Job: clamp the upper flange of a rubber bellows watertight under the roof of a round well, in the underside of a mower.

All heights are above the ground, all radii from the well's axis. The roof is at 112 mm. The well's wall stands at radius 52.6 there and at 53.2 at height 81. The flange lies against the roof. It is 2 mm thick, of 50 Shore A rubber, from radius 46 to 52.3. The folds below it reach radius 48.8, and your piece has to pass over them from below. Four seats face down at height 97, at 45°, 135°, 225° and 315°, each with a hole for a 3.5 mm thread-forming screw at radius 57. The pockets round them are 11 mm wide and end at radius 62.5. Keep above height 85, where the blade guard comes up.

The bellows pulls with 4 N. Wet clippings get everywhere. 40,000 a year.

A seal like this needs an even squeeze that doesn't depend on how hard the screws are driven. So the ears meet their seats first, and the ring's height sets the squeeze: its top stands at 110.4 mm, which presses the 2 mm flange down by 0.4 mm, a fifth.

The ring runs from radius 49.5 to 52. That passes the folds with 0.7 mm to spare and the well's wall with 0.6 mm. Its top edge is bevelled on both sides to a land 1.5 mm wide, which concentrates the pressure on the rubber.

Between screws 90° apart the ring must not bow. It is therefore 17.4 mm tall for 2.5 mm of thickness, in PP-GF30, which is stiff and doesn't swell in the wet. Four ears, 10 mm wide and 4 mm thick, carry 3.9 mm clearance holes. It is injection moulded and draws along its axis without slides.

CAD program (build123d, mm):

```python
"""Bellows ring. Slips over the folds, and squeezes the flange when its ears meet their seats. Its heights are above the ground."""

import math
from build123d import *

DRAFT, SLIGHT = 1.0, 0.6  # on walls; on ribs, bosses and bores
CLEAR = {2.9: 3.2, 3.5: 3.9, 3.9: 4.3}
WELL = [(70, 75), (53.2, 81), (52.6, 112)]  # the recess over the mowing unit: radius, z
BELLOWS_FLANGE_T = 2
BELLOWS_SQUEEZE = 0.4
RING_R, RING_LAND, RING_SEAT_Z, RING_EAR_W, RING_EAR_T, RING_SCREW_R = (49.5, 52), 1.5, 97, 10, 4, 57  # clamps that flange under the well's roof


def tan(degrees):
    return math.tan(math.radians(degrees))


def polar(r, degrees):
    return r * math.cos(math.radians(degrees)), r * math.sin(math.radians(degrees))


def oblong(width, length, x=0, y=0):
    return [(x + a * width / 2, y + b * length / 2) for a, b in ((1, -1), (1, 1), (-1, 1), (-1, -1))]


def outset(points, by, closed=True):
    """An anticlockwise outline with its sides moved outward."""
    out, n = [], len(points)
    for k, p in enumerate(points):
        p, before, after = Vector(p), Vector(points[k - 1]), Vector(points[(k + 1) % n])
        a = (p - before if closed or k else after - p).normalized()
        b = (after - p if closed or k < n - 1 else p - before).normalized()
        way = (a + b) / (1 + a.dot(b))
        out.append((p.X + by * way.Y, p.Y - by * way.X))
    return out


def rounded(points, radii=0, plane=Plane.XY, out=0.0):
    """An anticlockwise polygon with rounded corners, moved outward by out, as a wire."""
    edges, ends, points, n = [], [], outset(points, out), len(points)
    for k, r in enumerate(radii if isinstance(radii, (list, tuple)) else [radii] * n):
        p = Vector(points[k])
        a, b = (Vector(points[k - 1]) - p).normalized(), (Vector(points[(k + 1) % n]) - p).normalized()
        half = math.radians(a.get_angle(b)) / 2
        r = max(r + out * math.copysign(1, b.cross(a).Z), 0.3) if r else 0
        run = r / math.tan(half)
        ends.append((p + a * run, p + (a + b).normalized() * (r / math.sin(half) - r) if r else p, p + b * run, r))
    for k, (start, middle, end, r) in enumerate(ends):
        if r:
            edges.append(Edge.make_three_point_arc(start, middle, end))
        edges.append(Edge.make_line(end, ends[(k + 1) % n][0]))
    return plane * Wire(edges)


def prism(points, radii, z0, z1, draft=DRAFT, out=0.0, plane=Plane.XY):
    """A rounded polygon at z0, drawn to z1 with draft; it widens if the draft is negative."""
    return Solid.make_loft([rounded(points, radii, plane.offset(z0), out), rounded(points, radii, plane.offset(z1), out - abs(z1 - z0) * tan(draft))],
                           ruled=True)


def peg(at, d, height, draft=0.0, way=(0, 0, 1)):
    """A boss, pin or hole of diameter d at its start; it runs against way if height is negative."""
    plane = Plane(at, z_dir=Vector(way) * math.copysign(1, height))
    return Solid.make_cone(d / 2, d / 2 - abs(height) * tan(draft), abs(height), plane) if draft else Solid.make_cylinder(d / 2, abs(height), plane)


def spun(shape, count, start=0):
    return [shape.rotate(Axis.Z, start + 360 * k / count) for k in range(count)]


def ring_screws():
    return [polar(RING_SCREW_R, a) for a in range(45, 360, 90)]


def ring_ears(z0, z1, draft, out=0.0):
    """The four ears of the bellows ring, or the pockets for them."""
    root, tip = RING_R[0] - 2, RING_SCREW_R + RING_EAR_W / 2
    return spun(prism(oblong(tip - root, RING_EAR_W, (root + tip) / 2), (4, 4, 0, 0), z0, z1, draft, out), len(ring_screws()), 45)


(inner, outer), foot, top = RING_R, RING_SEAT_Z - RING_EAR_T, WELL[-1][1] - BELLOWS_FLANGE_T + BELLOWS_SQUEEZE
lean, edge = (top - foot) * tan(SLIGHT), (outer - inner - RING_LAND) / 2
with BuildPart() as clamp:
    add(ring_ears(foot, RING_SEAT_Z, DRAFT))
    add(peg((0, 0, foot), 2 * inner + 2, RING_EAR_T), mode=Mode.SUBTRACT)
    with BuildSketch(Plane.XZ):
        Polygon((inner + lean, foot), (outer + lean, foot), (outer, top - 0.8), (outer - edge, top), (inner + edge, top), (inner, top - 0.8), align=None)
    revolve(axis=Axis.Z)
    add([peg((x, y, foot), CLEAR[3.5], RING_EAR_T, -SLIGHT) for x, y in ring_screws()], mode=Mode.SUBTRACT)

result = clamp.part
```
